Needed: the pivot that joins a toy robot's hand-posed arm to its torso and gives the arm its click positions.

Datum: the arm's centre on the shoulder axis; z outward.
- Torso, of ABS, closing round the pivot in two halves: 12.2 mm bores in a wall from z = -14.5 to -12.5, and in a 1.3 mm rib centred on z = -23.
- An acetal spring with a nose of 0.3 mm radius works between z = -21.7 and -16.7. Seated, the nose's centre is 9.89 mm from the axis. It needs 36 positions, with flanks near 27°.
- The arm offers a 5.2 mm square post whose end is at z = 1, with a hole on the axis for a 2.6 mm tapping screw with a 4.9 mm head. One click position must set the post's sides at 45° to the line from the axis to the spring's nose. Ribs fill the arm beyond z = 4.3.
- Load: 90 N on the arm through the datum, 49° from the axis.
- Turns without end, unlubricated; 200,000 pivots are made a year.

Acetal runs dry against the ABS torso. The click spring is acetal too, and that pair, dry, wears far more than a mixed one and tends to squeak: the spring must be moulded in PBT instead before the parts are made. The load splits into 59 N along the axis and 68 N across it.

A notched flange, about 20 mm across, sits between wall and rib, so it takes the axial pull as well as the clicks. Its notches go down to 9.55 mm radius. Journals of 12 mm on both sides of the flange run in the two bores; one short bearing in the wall alone would let the arm droop.

The cross load acts 13.5 mm outside the wall's middle: 920 N mm, or 7 MPa in the hollow section.

Beyond the wall the shank tapers to 11.4 mm and ends at z = 4, with a square socket 3 mm deep for the arm's post. An 8 mm bore from the torso side admits screw and driver, and a 1.8 mm floor takes the screw's head. Bore and flange recess also keep the walls of flange and journals between about 1.3 and 2 mm, so they stay round.

The model, in CadQuery:

```python
"""Shoulder journal."""

import math
import cadquery as cq

WALL = 2.0
RIB = 1.3
DRAFT = 0.7
BIG_CLEAR = 2.9
WELL_FLOOR = 1.8
SHOULDER_W = 45
BALL_X = 57.5
JOURNAL_D, JOURNAL_KEY, DETENT_R, DETENT_NOTCHES, DETENT_DEPTH, DETENT_X, KEY_ANGLE = 12, 5.2, 10, 36, 0.45, 35.7, 45
INNER_BEARING_X = 34.5


def tan(angle):
    return math.tan(math.radians(angle))


def polar(r, angle):
    return r * math.cos(math.radians(angle)), r * math.sin(math.radians(angle))


def post(d, tip, root, draft=DRAFT):
    """A boss, or the pin that cores a hole: d across at the tip."""
    h = abs(root - tip)
    way = cq.Vector(0, 0, math.copysign(1, root - tip))
    return cq.Workplane(obj=cq.Solid.makeCone(d / 2, d / 2 + h * tan(draft), h, cq.Vector(0, 0, tip), way))


def hole(d, z0, z1):
    return cq.Workplane("XY", origin=(0, 0, z0)).circle(d / 2).extrude(z1 - z0)


KEY_X = 1
JOURNAL_SCREW_X = KEY_X - WELL_FLOOR


def make_shoulder_journal():
    """Z along the shoulder's axis from the centre of the ball; a notch lies on X. It runs in a bearing on each side of its notches."""
    inner, outer, pitch = DETENT_X - BALL_X, SHOULDER_W - WALL - 0.35 - BALL_X, 360 / DETENT_NOTCHES
    end = INNER_BEARING_X - RIB - BALL_X
    star = [polar(r, (k + step) * pitch) for k in range(DETENT_NOTCHES) for r, step in ((DETENT_R - DETENT_DEPTH, 0), (DETENT_R + 0.05, 0.5))]
    key = (
        cq.Workplane("XY", origin=(0, 0, KEY_X))
        .rect(JOURNAL_KEY + 2 * 0.08, JOURNAL_KEY + 2 * 0.08)
        .extrude(3)
        .edges("|Z")
        .fillet(0.8 + 0.08)
        .rotate((0, 0, 0), (0, 0, 1), KEY_ANGLE)
    )
    return (
        cq.Workplane("XY", origin=(0, 0, inner))
        .polyline(star)
        .close()
        .extrude(outer - inner)
        .edges("|Z")
        .filter(lambda e: math.hypot(e.Center().x, e.Center().y) > DETENT_R - DETENT_DEPTH / 2)
        .fillet(0.4)
        .cut(post(2 * DETENT_R - 3.6, outer - 1.8, inner))
        .union(post(JOURNAL_D - 0.03, end, outer - 1))
        .union(hole(JOURNAL_D, outer, outer + 3))
        .union(post(JOURNAL_D - 0.6, KEY_X + 3, outer + 3, 1))
        .cut(post(JOURNAL_D - 4, JOURNAL_SCREW_X, end))
        .cut(key)
        .cut(hole(BIG_CLEAR, -5, 5))
    )


result = make_shoulder_journal()
```
